This is the moving half of a drone arm's fold hinge. The datum lies on the arm tube's axis, level with the pin: z outward, x toward the side to which the arm folds, y along the pin. The carbon tube, 58 mm outside, starts at z 26 and has 4 mm holes along y at z 34. A 12 mm pin at x 20 runs in two bushes, 14 mm outside with 1 mm flanges, between fork cheeks at y ±33.7; the fork's latch-side wall reaches z -9. The arm swings 134°. Spread, it rests on a stop screw at x -23, y -24, z -8. A latch pivoted at x -45, z -30 must hook it near x -37, z 62. Two 9 mm cables and a 4 mm one pass through, and a 6 mm sensor faces -x at y 10, z 22. Lift bends the hinge by 466 N m. 8,000 a year, outdoors.

The bending moment goes into the pin as a couple. With bushes at both ends of a 65 mm tall body, their middles are 54 mm apart and carry 8.6 kN each. The flanges leave 0.2 mm of play to each cheek.

I die cast the body in A380 with a slide for the socket, then bore the socket and ream the bush seats. The tube is bonded 52 mm deep and clocked by two 4 mm pins. A slit collar with two M5 screws backs up the bond.

Only a 26 mm barrel surrounds the pin, so the cables pass beside it. The inner face ends at z -8, 1 mm clear of the fork's wall, and is bevelled on the folding side.

The latch's tooth is raked by 5°. From there the pivot lies 8 mm aside and 92 mm back, also 5°, so the pull runs through the pivot and does not lift the hook.

The model, in build123d:

```python
"""Hinge tongue."""

import math
from collections import namedtuple
from build123d import *

DRAFT = 1
STOCK, LEAD_IN = 0.5, 0.6  # left on castings for machining; chamfer of a bored seat
PITCH = {3: 0.5, 4: 0.7, 5: 0.8, 6: 1, 8: 1.25, 10: 1.5}
CLEAR = {3: 3.4, 4: 4.5, 5: 5.5, 6: 6.6, 8: 8.5}
SOCKET_D = 58.2
CLOCK_PIN, CLOCK_AT = (4, 8), {"root": (60, 29), "fork": (-90, 33.5), "tongue": (34, 33.5)}  # along each casting, and how far out the pins end
PIN_X = 20
BUSH_D = 14
TONGUE_FACE, TONGUE_STOP, TONGUE_COLLAR, TONGUE_END, TONGUE_W, TONGUE_H = -8, 26, 62, 78, 33, 32.5
EAR_Y, EAR_Z, EAR_SEAT, TOOTH_X = 40.5, 70, 8.5, -40
SENSOR_YZ = (10, 22)
SENSOR = (6, 12)
HOOK_RAKE = 5


def tan(degrees):
    return math.tan(math.radians(degrees))


def four(x, y):
    return [(x, y), (-x, y), (-x, -y), (x, -y)]


def rect(w, h, x=0, y=0):
    return [(x + u, y + v) for u, v in four(w / 2, h / 2)]


def both_sides(half):
    return [*half, *((-p[0], *p[1:]) for p in half[::-1])]


def corners(points, r=0):
    """Each corner of an outline, anticlockwise: its point, radius, and the ways in and out."""
    spots = [(Vector(p[0], p[1]), p[2] if len(p) > 2 else r) for p in points]
    if sum(a.cross(b).Z for (a, _), (b, _) in zip(spots, spots[1:] + spots[:1])) < 0:
        spots.reverse()
    return [(b, radius, (b - a).normalized(), (c - b).normalized()) for (a, _), (b, radius), (c, _) in zip(spots[-1:] + spots, spots, spots[1:] + spots[:1])]


def inset(points, by, r=0):
    out = []
    for p, radius, u, v in corners(points, r):
        q = p + Vector(-u.Y - v.Y, u.X + v.X) * (by / (1 + u.dot(v)))
        out.append((q.X, q.Y, radius and max(radius - math.copysign(1, u.cross(v).Z) * by, 0.3)))
    return out


def sketch(points, r=0, z=0):
    """A polygon with rounded corners, at height z."""
    arcs = []
    for p, radius, u, v in corners(points, r):
        half, p = math.radians(u.get_angle(v)) / 2, p + Vector(0, 0, z)
        back = radius * math.tan(half)
        arcs.append((p - u * back, p + (v - u).normalized() * (radius / math.cos(half) - radius), p + v * back) if radius else (p, None, p))
    edges = []
    for (a, m, b), (c, _, _) in zip(arcs, arcs[1:] + arcs[:1]):
        edges += [Edge.make_three_point_arc(a, m, b)] if m is not None else []
        edges += [Edge.make_line(b, c)] if (c - b).length > 1e-6 else []
    return Face(Wire(edges))


def lofted(*faces, ruled=True):
    with BuildPart() as p:
        loft(list(faces), ruled=ruled)
    return p.part.solid()


def prism(points, z0, z1, r=0, draft=0):
    """An outline extruded from z0 to z1, narrowing by the draft."""
    if draft:
        return lofted(sketch(points, r, z0), sketch(inset(points, abs(z1 - z0) * tan(draft), r), 0, z1))
    with BuildPart() as p:
        extrude(sketch(points, r, min(z0, z1)), abs(z1 - z0), dir=(0, 0, 1))
    return p.part.solid()


def parted(points, z0, mid, z1, r=0, draft=DRAFT):
    """An outline extruded both ways from a parting plane, with draft."""
    return lofted(*(sketch(inset(points, abs(z - mid) * tan(draft), r), 0, z) for z in (z0, mid, z1)))


def turned(profile, x=0, y=0):
    """A profile of (radius, z) revolved about an upright axis."""
    with BuildPart() as p:
        revolve(Plane.XZ * sketch(profile), Axis.Z)
    return Pos(x, y) * p.part.solid()


def rod(d, z0, z1, x=0, y=0, draft=0):
    if draft:
        return turned([(0, z0), (d / 2, z0), (d / 2 - abs(z1 - z0) * tan(draft), z1), (0, z1)], x, y)
    return Solid.make_cylinder(d / 2, abs(z1 - z0), Plane((x, y, min(z0, z1))))


def join(*solids):
    add(list(solids))


def cut(*solids):
    add(list(solids), mode=Mode.SUBTRACT)


def keep(solid):
    add(solid, mode=Mode.INTERSECT)


def facing(origin, way, x=None):
    return Plane(origin, x_dir=x, z_dir=way).location


UP, DOWN = (0, 0, 1), (0, 0, -1)
ALONG_X = facing((0, 0, 0), (1, 0, 0), (0, 1, 0))  # outlines in y and z
ALONG_Y = facing((0, 0, 0), (0, -1, 0), (1, 0, 0))  # outlines in x and z
Bore = namedtuple("Bore", "kind d depth place")


def bores(kind, d, depth, spots, z=0, way=UP, on=Location()):
    return [Bore(kind, d, depth, on * facing((x, y, z), way)) for x, y in spots]


def drilled(bore):
    """The drill's diameter and the depth to which it runs at full size."""
    if bore.kind == "tap":
        return round(bore.d - PITCH[bore.d], 2), bore.depth + 3 * PITCH[bore.d]
    return bore.d, bore.depth


def drill(holes):
    for hole in holes:
        d, depth = drilled(hole)
        point = d / 2 / tan(59) if hole.kind in ("drill", "ream", "tap") else 0
        steps = [(hole.d / 2, -hole.depth)] + ([(d / 2, -hole.depth), (d / 2, -depth)] if hole.kind == "tap" else [])
        lead = LEAD_IN * (hole.kind == "bore")
        mouth = [(hole.d / 2 + lead + 0.2, 1.5), (hole.d / 2 + lead + 0.2, 0.2), (hole.d / 2, -lead)] if lead else [(hole.d / 2, 1.5)]
        cut(hole.place * turned([(0, 1.5), *mouth, *steps, (0, -depth - point)]))


def clocking_bore(z, reach):
    """For the two pins that clock a bonded tube, and back up its bond."""
    return [hole for s in (1, -1) for hole in bores("ream", CLOCK_PIN[0], CLOCK_PIN[1] + 2, [(0, z)], s * reach, (0, 0, s), ALONG_Y)]


def tongue_barrel(d):
    return ALONG_Y * turned([(0, -TONGUE_H), (d / 2 - 0.6, -TONGUE_H), (d / 2, 0), (d / 2 - 0.6, TONGUE_H), (0, TONGUE_H)], PIN_X)


def tongue_core():
    """The socket, the cables' passage beside the pin, and the clamp's slit."""
    r = SOCKET_D / 2
    with BuildPart() as p:
        add(turned([(0, TONGUE_END + 1), (r - 0.3, TONGUE_END + 1), (r - 1.1, TONGUE_STOP + STOCK), (27.2, TONGUE_STOP + STOCK), (26.7, TONGUE_FACE - 1), (0, TONGUE_FACE - 1)]))
        cut(tongue_barrel(26), prism(rect(40, 70, PIN_X + 6.9), 0, -12, 0, -2))
        add(prism(rect(3.2, 104), TONGUE_END + 1, 42, 0, 0.6))
    return p.part


def tooth_top(x):
    return TONGUE_COLLAR + (-31 - x) * tan(HOOK_RAKE)


def tongue_casting():
    half = [(TONGUE_W - 0.6, -TONGUE_H, 24), (TONGUE_W, 0, 0), (TONGUE_W - 0.6, TONGUE_H, 24)]
    with BuildPart() as p:
        add(prism(both_sides(half), TONGUE_FACE, TONGUE_COLLAR + 2))
        keep(ALONG_Y * parted([(-40, TONGUE_FACE), (PIN_X + 6, TONGUE_FACE), (40, 8), (40, TONGUE_COLLAR + 2), (-40, TONGUE_COLLAR + 2)], -40, 0, 40))
        join(rod(68, TONGUE_COLLAR, TONGUE_END), tongue_barrel(26), ALONG_Y * parted(rect(2 * EAR_SEAT + 2.4, 16, 0, EAR_Z), -47, 0, 47, 2))
        add(ALONG_Y * parted([(-31, 48), (-31, TONGUE_COLLAR), (TOOTH_X, tooth_top(TOOTH_X)), (TOOTH_X, TONGUE_COLLAR - 3)], -12, 0, 12))
        cut(tongue_core(), ALONG_Y * turned([(0, -34), (BUSH_D / 2 - 0.3, -34), (BUSH_D / 2 - 1, 0), (BUSH_D / 2 - 0.3, 34), (0, 34)], PIN_X))
    return p.part


TONGUE_SOCKET = bores("bore", SOCKET_D, TONGUE_END - TONGUE_STOP, [(0, 0)], TONGUE_END)
TONGUE_PIN = bores("ream", BUSH_D, 2 * TONGUE_H + 2, [(PIN_X, 0)], TONGUE_H, on=ALONG_Y)
EAR_SPOTS = [(s * EAR_Y, EAR_Z) for s in (-1, 1)]
TONGUE_EARS = bores("flat", 10, 1, EAR_SPOTS, EAR_SEAT + 1, on=ALONG_X) + bores("tap", 5, 19, EAR_SPOTS, EAR_SEAT, on=ALONG_X) + bores("drill", CLEAR[5], 7.5, EAR_SPOTS, EAR_SEAT, on=ALONG_X)
TONGUE_HOLES = bores("drill", SENSOR[0] + 0.1, 10, [SENSOR_YZ], -TONGUE_W, DOWN, ALONG_X) + clocking_bore(*CLOCK_AT["tongue"])

with BuildPart() as p:
    add(tongue_casting())
    drill(TONGUE_SOCKET + TONGUE_PIN + TONGUE_EARS + TONGUE_HOLES)

result = p.part
```
